- Leads one phase, 400 A continuous, from a service lug to an upright aluminium bar (the riser) in an outdoor cabinet.
- Datum: middle of the joint with the riser; x to the right. Depths run forward from the seat of an insulating base.
- Riser: 40 mm wide, rear face 25 mm forward. Two M6 studs, 10 mm above and below the datum, point to the rear.
- Base: from x 41.5 to 167.5 a level groove, 41 mm high and 5 mm deep, with M8 threads at x 65.5 and 155.5.
- Lug: 50 mm wide, centred at x 196.5, lying 5 mm forward of the seat. Its two 10.5 mm holes are 25.4 mm apart, side by side; it is fitted from the front.
- The other phase's bus runs parallel, 95 mm above. A 220 kA peak parts them with 102 kN/m over 107 mm.
- 3,000 a year.

Asked for is a 400 A link between two faces at different depths. I use tinned copper flat bar, 40 x 5 mm: 400 / 200 = 2.0 A/mm², and 2.6 beside a 9 mm screw hole.

The bar stands on edge. The short-circuit force then acts along its 40 mm width, where it has eight times the bending resistance it has across its 5 mm. In the groove the base holds it. The short offset is free, and may take a slight set in a full fault.

That offset steps 20 mm forward at 45 degrees, so that the bar's front meets the riser's rear. It starts about 1 mm beyond the riser's edge, which leaves the whole joint flat.

At 3,000 a year the bar is cut, offset and only then drilled, so the holes stay true to the bends. Two 7 mm holes go over the riser's studs and two 9 mm holes take the M8 screws. Two M10 studs are pressed in from behind for the lug.

CAD program (OpenSCAD, mm):

```openscad
// Cross bus B; bus A is the other phase's.
// x runs from the cabinet's left side, y up, and z forward from the base's seat.
// The middle of the joint with the riser is at x = 370.5, y = 0.

$fn = 96;

SIDES = [-1, 1];
CLEAR_8 = 9;
SEAM_LEFT = 210;
SEAM_RIGHT = 411;
METER_X = (SEAM_LEFT + SEAM_RIGHT) / 2;
BUS_W = 40;
BUS_T = 5;  // inside bend radii are one thickness
BUS_STAND = 20;
BUS_HOLE = 7;
BUS_KNEE = 23;
LINE_STUD = 10;
BUS_N_Z = 340;  // 370 or more from each lug to cap and floor; UL 67 asks 356 for 750 kcmil in lay-in lugs
BUS_PITCH = 95;
BUS_B_Z = BUS_N_Z + BUS_PITCH;
BUS_A_Z = BUS_N_Z + 2 * BUS_PITCH;
LUG_A_X = 477;
LUG_B_X = 567;
SADDLE_X = METER_X;   // under the middle of bus A
BUS_SCREW_BACK = 41;  // from a lug to the screw beside it
BUS_SCREW_AT = [
    [SADDLE_X, BUS_A_Z],
    [LUG_A_X - BUS_SCREW_BACK, BUS_A_Z],
    [LUG_A_X - BUS_SCREW_BACK, BUS_B_Z],
    [LUG_B_X - BUS_SCREW_BACK, BUS_B_Z]
];
RISER_W = 40;
RISER_AT = 60;
RISER_STAND = 45;
LAP_STUDS = 20;
LINE_LUG_W = 50;
LINE_LUG_STUDS = 25.4;

side = 1;
lug_x = LUG_B_X;
level = BUS_B_Z;

riser = METER_X + side * RISER_AT;
rise = RISER_STAND - BUS_STAND - BUS_T;
knee = riser + BUS_KNEE;
eps = 0.01;

function arc(c, r, from, to, steps = $fn / 8) =
    [for (i = [0 : steps])
        let (a = from + (to - from) * i / steps)
        c + r * [cos(a), sin(a)]];

// Section of the bar in (x, z), with two 45 degree bends.
module section(t = BUS_T, r = BUS_T) {
    start = riser - RISER_W / 2;
    end = lug_x + LINE_LUG_W / 2;
    upper = [knee - r * tan(22.5), rise - r];
    lower = [knee + rise + (r + t) * tan(22.5), r + t];

    polygon(concat(
        [[start, rise]],
        arc(upper, r, 90, 45),
        arc(lower, r + t, 225, 270),
        [[end, 0], [end, t]],
        arc(lower, r, 270, 225),
        arc(upper, r + t, 45, 90),
        [[start, rise + t]]
    ));
}

// Round hole through a flat of the bar whose underside is at z.
module hole(x, y, z, d) {
    translate([x, y, z - eps])
        cylinder(d = d, h = BUS_T + 2 * eps);
}

difference() {
    rotate([90, 0, 0])
        linear_extrude(height = BUS_W, center = true)
            section();

    for (j = SIDES)
        hole(riser, j * LAP_STUDS / 2, rise, BUS_HOLE);

    for (i = SIDES)
        hole(lug_x + i * LINE_LUG_STUDS / 2, 0, 0, LINE_STUD);

    for (p = BUS_SCREW_AT)
        if (p[1] == level)
            hole(p[0], 0, 0, CLEAR_8);
}
```
